- Job: seal the machine side of a swivel unit, where the output shaft's lower end turns.
- Datum: the housing face that it sits on, z pointing outward along the shaft.
- It lies in a Ø84 recess, 6.5 mm deep, and may not stand out of it, since the unit bolts flat to a machine.
- Housing threads: four M3 on R37.5 at 60°, 120°, 240° and 300°. A 66 × 1.5 O-ring lies in the housing face.
- Shaft Ø35, ending at z 6, to be sealed with a 35 × 1.5 O-ring.
- A retaining ring turns with the shaft. It reaches z 1.5 and about Ø47 over its lugs.
- Coolant outside, up to 0.2 bar inside; no bearing force.
- 800 a year.

The recess sets the shape: a flat ring, Ø83.9 and 6.4 mm thick, which stays 0.1 mm below the machine face. There is little load, so it is turned from 6061 tube, drilled on the mill and hard anodised.

A Ø49 relief, 2 mm deep, clears the turning retaining ring by 0.5 mm. Beyond it the bore closes to Ø35.2, 0.1 mm off the shaft all round. A Ø37.5 groove there holds the shaft's O-ring. The groove spans z 3.1 to 5.1, so the seal runs on the shaft before its end at z 6.

The face outside the relief is plain and presses on the housing's O-ring. Counterbores 3.3 mm deep sink the 3 mm screw heads and leave 3.1 mm of metal under them.

CAD program (CadQuery, mm):

```python
"""Protective cover."""

import math
import cadquery as cq

M3_CLEAR = 3.4
EASE = 0.3
BREAK = 0.4
HEIGHT = 80
TOP = HEIGHT / 2
GUARD_D, GUARD_PLAY, GUARD_BORE = 84, 0.1, 35.2
GUARD_Z = -33.5
GUARD_H = TOP + GUARD_Z - 0.1
GUARD_RELIEF_D, GUARD_RELIEF = 49, 2
GUARD_GROOVE_D, GUARD_GROOVE_Z, GUARD_GROOVE_W = 37.5, 3.1, 2
GUARD_SCREW_R, GUARD_SCREW_ANGLES = 37.5, (60, 120, 240, 300)
GUARD_CBORE, GUARD_CBORE_DEPTH = 6.5, 3.3


def polar(r, degrees):
    return r * math.cos(math.radians(degrees)), r * math.sin(math.radians(degrees))


groove = (
    cq.Workplane("XY", origin=(0, 0, GUARD_GROOVE_Z))
    .circle(GUARD_GROOVE_D / 2)
    .extrude(GUARD_GROOVE_W)
)

cover = (
    cq.Workplane("XY")
    .circle((GUARD_D - GUARD_PLAY) / 2)
    .extrude(GUARD_H)
    .edges("%CIRCLE")
    .chamfer(BREAK)
    .faces("<Z")
    .workplane(origin=(0, 0, 0))
    .hole(GUARD_RELIEF_D, GUARD_RELIEF)
    .faces(">Z")
    .workplane(origin=(0, 0, GUARD_H))
    .hole(GUARD_BORE)
    .edges("%CIRCLE")
    .edges(cq.selectors.RadiusNthSelector(0))
    .chamfer(EASE)
    .cut(groove)
)

cover = (
    cover.copyWorkplane(cq.Workplane("XY", origin=(0, 0, GUARD_H)))
    .pushPoints([polar(GUARD_SCREW_R, a) for a in GUARD_SCREW_ANGLES])
    .cboreHole(M3_CLEAR, GUARD_CBORE, GUARD_CBORE_DEPTH)
)

result = cover
```
